The home and power keys in the robot's top are one piece used twice, the second turned half round. Design that piece.

The datum is the pair's middle, on the top panel's surface, with x toward your key. The pair shares a round-ended opening of 46.6 x 22.6 mm in the 2 mm panel. The 2 mm deck below has one of 46.8 x 22.8. From the deck's underside, 4 mm below the datum, a 3 mm peg hangs 3 mm down at x = 42. The cap of a key switch stands at x = 11, 11.15 mm below the datum, and needs 0.45 mm of travel.

A finger may push with 20 N above the switch. The key must return by itself, and its neighbour must not move with it. We need 120,000 a year.

Travel is only 0.45 mm, so the key needs no guide or separate spring. One ABS moulding holds the key, a flexure and an eye that is glued on the peg.

The flexure is 6 mm wide and 1.2 thick, with about 15 mm free between key and eye. Bending it by 0.45 mm at the switch takes about 0.14 N and causes under 3 MPa, so the switch's own feel remains.

A stem 2.8 mm across reaches down to the cap. It carries the 20 N straight into the switch, at about 6 MPa at its tapered tip, which ABS bears easily.

The key is half of a 46 x 22 slot shape, cut 0.3 mm short of the middle. That leaves at least 0.6 mm between the two keys and 0.3 round them. Its top stands 0.2 mm proud, with a small chamfer. It is hollow below, with 1.4 mm sides and a 1.6 mm top. A solid stem of 2.8 mm would be 1.75 times as thick as the top it stands on, and the visible face would sink above it. The stem is therefore a cross of two ribs, 0.9 thick at the root, with half a degree of draft.

The model, in CadQuery:

```python
"""Button. One half of the pair, on a flexure that is pegged under the deck.

Heights count from the floor under the robot: the datum, on the top panel's surface, is at z = 78.
"""

import cadquery as cq

WALL = 2
DRAFT = 1
RIB_ROOT = 0.6  # radius of the inside corners at ribs and posts
GLUED = 0.08
CEILING = 74
TOP = 78
BUTTON_SIZE = (46, 22)
KEY_X = 11
KEY_TOP = 66.85
BUTTON_PEG_X = 42

foot = CEILING - WALL


def face(top, inset=0):
    """The button's outline, true at the foot, drawn up to top; its sides lean in by DRAFT."""
    length, width = BUTTON_SIZE
    x0, x1 = 0.3 + inset, (length - width) / 2
    r = width / 2 - inset
    return (
        cq.Workplane("XY", origin=(0, 0, foot))
        .moveTo(x0, -r)
        .lineTo(x1, -r)
        .threePointArc((x1 + r, 0), (x1, r))
        .lineTo(x0, r)
        .close()
        .extrude(top - foot, taper=DRAFT)
    )


def rib(length, width):
    return (
        cq.Workplane("XY", origin=(KEY_X, 0, TOP - 1.4))
        .rect(length, width)
        .extrude(KEY_TOP - (TOP - 1.4), taper=0.5)
    )


button = face(TOP + 0.2).faces(">Z").edges().chamfer(0.3)
# The pocket's floor is rounded into its walls
button = button.cut(face(TOP - 1.4, inset=1.4).faces(">Z").edges().fillet(RIB_ROOT))

flexure = (
    cq.Workplane("XY", origin=(0, 0, foot))
    .center((22 + BUTTON_PEG_X) / 2, 0)
    .rect(BUTTON_PEG_X - 22, 6)
    .extrude(1.2)
)
peg_eye = cq.Workplane("XY", origin=(BUTTON_PEG_X, 0, foot)).circle(8 / 2).extrude(CEILING - foot)
peg_hole = cq.Workplane("XY", origin=(BUTTON_PEG_X, 0, foot)).circle((3 + GLUED) / 2).extrude(CEILING - foot)
button = button.union(flexure).union(peg_eye).cut(peg_hole)

# The stem is a cross of thin ribs, so that the face does not sink above it
button = button.union(rib(2.8, 0.9).union(rib(0.9, 2.8)))

result = button
```
